In a powered ankle, a spring cage screws along the outside of a motor housing to set where the spring begins to act. Once set, it must stay put through a million strides a year.

- The housing carries an external M44 x 1 thread, 15 mm long.
- The cage's flat end face, 46.6 mm across, sits 8 mm below the thread's upper end when centred. It must still adjust 2 mm each way.
- The spring pulls the cage with up to 1.1 kN.
- The drive swings close to the shank, so nothing may exceed 48 mm diameter.
- A technician resets it perhaps once per wearer.

We need 3 a year.

Jamming a second threaded ring against the cage locks it at any position and leaves no mark on the housing. That suits a setting found by trial with each wearer.

The ring is 6 mm long. With the cage centred it fills 6 of the 8 mm above it, so the cage can still move up by the 2 mm asked. Six turns of an M44 x 1 thread are ample for 1.1 kN.

The outside is 46.6 mm, level with the cage's face and inside the 48 mm limit. That leaves 1.3 mm of wall outside the thread, which is thin but loaded mainly along the axis. Both outer edges have a 0.3 mm chamfer.

I turn and thread it in one chucking from 7075-T6, so the jamming face is square to the thread.

Four radial holes of 3 mm diameter, evenly spaced at mid-length, give a hook spanner its hold. To stay jammed under 1.1 kN the ring needs about 8 N m (at a friction of 0.15), which fingers can't give on a smooth rim 6 mm wide. The spanner's pin is ground to fit the holes and to a length of 1 mm, so that it stays clear of the housing's thread, which lies 1.3 mm below the ring's outside. It then presses on the side of one hole with about 350 N, or some 120 MPa, which 7075-T6 bears easily. I drill the holes last and clear their burrs from the thread, so that they don't mark the housing.

CAD program (CadQuery, mm):

```python
"""Lock ring, in place on the drive. z = 0 is the drive's upper pivot, 82 mm above the upper end of the housing's thread; the centred cage's face lies at z = -90."""

import cadquery as cq

ANKLE_TUBE_D = 44
CAGE_TOP = 90
RING_T = 6
CAGE_HEAD_D = 46.6
SPANNER_HOLE = 3

top = CAGE_TOP - RING_T
ring = (
    cq.Workplane("XY", origin=(0, 0, -CAGE_TOP))
    .circle(CAGE_HEAD_D / 2)
    .extrude(RING_T)
    .faces("<Z or >Z")
    .edges()
    .chamfer(0.3)
    .faces(">Z")
    .workplane()
    .hole(ANKLE_TUBE_D)
)

for plane in ("XZ", "YZ"):  # four holes for a hook spanner, whose pin is ground to 1 mm long
    ring = ring.cut(
        cq.Workplane(plane, origin=(0, 0, -top - RING_T / 2))
        .circle(SPANNER_HOLE / 2)
        .extrude(CAGE_HEAD_D, both=True)
    )

result = ring
```
